We need a fixed panel to close the front of a machine cabinet above the operator's shelf. Behind it are 220 V controls, so no finger may get through.

The opening is 510 mm wide and 225 mm high, with its lower edge 565 mm above the floor. It is framed on all four sides by 45 mm square steel tube whose corners are rounded to 5 mm. The panel's face lies flush with the front of the tubes, and it never comes off again. Behind the face you have the tubes' 45 mm of depth.

Expect knocks from a plastic parts tray pushed back against it, nothing heavier. The room is dry, and the panel is coated together with the frame. Forty a year.

A flat sheet would drum when the tray hits it, and at the tubes' rounded corners it would have nothing to sit against. So the panel is a shallow pan: 1.5 mm DC01, laser-cut and folded on all four sides. Forty a year pays for no press tool, and this needs none.

The pan measures 509 x 224 mm, which leaves 0.5 mm a side. It needs that to drop in every time: two folds, each good to about 0.2 mm, can make it 0.4 mm too big, and a frame welded in a jig can easily be 0.5 mm too small. That is 0.9 mm against 1 mm of play; a gap of 0.15 mm a side would give only 0.3 mm. The joint is still narrow enough to weld and coat.

The flanges make it 16 mm deep. The tube's flat side begins 5 mm behind the face, so 11 mm of flange lies against it. They also stiffen the sheet's edges.

Each flange stops 4 mm short of the corner. The four folds then don't run into each other, and the corners need no weld.

The part in OpenSCAD (millimetres):

```openscad
// Front panel.

$fn = 96;

WIDTH = 600;
DECK_Z = 850;
DECK_T = 15;
TUBE = 45;
SHEET = 1.5;
PAN_DEPTH = 16;
PANEL_GAP = 0.5;  // each side, for the errors of the folds and the welded frame
SHELF_Z = 565;
FRAME_TOP = DECK_Z - DECK_T;
INNER_W = WIDTH - 2 * TUBE;

module rounded_rectangle(width, height, radius) {
    offset(r = radius)
        square([width - 2 * radius, height - 2 * radius], center = true);
}

// Sheet bent to a U, its back on z = 0, drawn out along x or y to both sides.
module channel(width, height, t, along, length) {
    radius = t;
    rotate([90, 0, along == "x" ? 90 : 0])
        linear_extrude(length, center = true)
            difference() {
                translate([0, height])
                    rounded_rectangle(width, 2 * height, radius + t);
                translate([0, height])
                    rounded_rectangle(width - 2 * t, 2 * (height - t), radius);
                translate([-width, height])
                    square([2 * width, 2 * height]);
            }
}

// Sheet with four flanges and open corners, its face on z = 0.
module pan(width, length, height = PAN_DEPTH, t = SHEET) {
    corner = 2 * t + 1;
    union() {
        channel(width, height, t, "y", length - 2 * corner);
        channel(length, height, t, "x", width - 2 * corner);
    }
}

module inset_panel(width, height) {
    pan(width - 2 * PANEL_GAP, height - 2 * PANEL_GAP);
}

inset_panel(INNER_W, FRAME_TOP - TUBE - SHELF_Z);
```
